The palm pushes on the outer side of a bolt cutter's grip with up to 870 N, and needs a softer, less slippery surface there than the grip's hard polypropylene. The hard sleeve is 160 mm long from its open mouth to its closed end, about 32 mm across with 12.5 mm corner radii, and on the palm's side its wall is about 2.5 mm at the thinnest; at least 1.4 mm of that must remain. The fingers' side stays hard. The pad must not peel at its edges in wet, muddy use between -20 and 50 °C, and must lie flush with the sleeve. There are two on each tool, 40,000 a year.

Glued pads peel, so I mould this one straight onto the sleeve, in a thermoplastic elastomer of a grade that bonds to polypropylene. The sleeve stays on its core for the second shot, so the pressure cannot cave its wall in.

The pad is 1 mm thick all over. That leaves about 1.5 mm of sleeve under it at the thinnest place, and an even thickness fills and cools evenly. Its outer surface continues the sleeve's own shape, and its border ends at full thickness against a step, nowhere sharper than about 60°, with no feathered edge to lift.

It runs from about 10 mm behind the mouth to about 9 mm short of the closed end, so hard plastic takes the knocks at both ends. Near the ends it wraps round to almost half the section; between them it narrows to a strip along the outer face. The border's corners are rounded.

The part in FreeCAD (millimetres):

```python
"""Grip pad."""

import math

import FreeCAD as App
import Part
from FreeCAD import Vector

GRIP_ROWS = [(0, -16, 16.1, 15.9), (20, -15.5, 16, 15.8), (50, -15.5, 16, 15.6), (80, -15.7, 16.2, 15.4),
             (110, -16, 16.4, 15.4), (132, -16, 16.3, 15.4), (147, -16.4, 16.2, 15.5), (160, -18.5, 16.2, 15.8)]
GRIP_R, GRIP_LEAN = 12.5, 0.6
SOFT_T = 1                                      # the soft second shot under the palm
SOFT = [(8, 22, 0), (14, 1.5, 5), (42, 1.5, 7), (52, 9.5, 7), (110, 9.5, 7), (120, 1.5, 7), (148, 1.5, 6), (153, 22, 0)]


def outline(corners):
    points = [Vector(x, y, 0) for x, y, r in corners]
    count = len(points)
    bends = []
    for i, (x, y, r) in enumerate(corners):
        corner = points[i]
        if r:
            back = (points[i - 1] - corner).normalize()
            ahead = (points[(i + 1) % count] - corner).normalize()
            half = back.getAngle(ahead) / 2
            reach = r / math.tan(half)
            middle = (back + ahead).normalize() * (r / math.sin(half) - r)
            bends.append((corner + back * reach, corner + middle, corner + ahead * reach))
        else:
            bends.append((corner,))
    edges = []
    for i, bend in enumerate(bends):
        if len(bend) == 3:
            edges.append(Part.Arc(*bend).toShape())
        edges.append(Part.LineSegment(bend[-1], bends[(i + 1) % count][0]).toShape())
    return Part.Wire(edges)


def grip_body(inset=0):
    """The outside of a grip, drafted both ways from y = 0, or a skin that lies inset under it."""
    upright = App.Rotation(Vector(1, 1, 1), 120)    # x to y, y to z
    sections = []
    for x, inner, outer, high in GRIP_ROWS:
        y0, y1, z, r = inner + inset, outer - inset, high - inset, GRIP_R - inset
        side = z - GRIP_LEAN
        section = outline([(y0, -side, r), (0, -z, 0), (y1, -side, r), (y1, side, r), (0, z, 0), (y0, side, r)])
        section.Placement = App.Placement(Vector(x, 0, 0), upright)
        sections.append(section)
    return Part.makeLoft(sections, True, False, False, 8)


def soft_zone():
    face = Part.Face(outline(SOFT))
    face.translate(Vector(0, 0, -2 * GRIP_R))
    zone = face.extrude(Vector(0, 0, 4 * GRIP_R))
    return zone.cut(grip_body(SOFT_T))


result = grip_body().common(soft_zone())
Part.show(result)
```
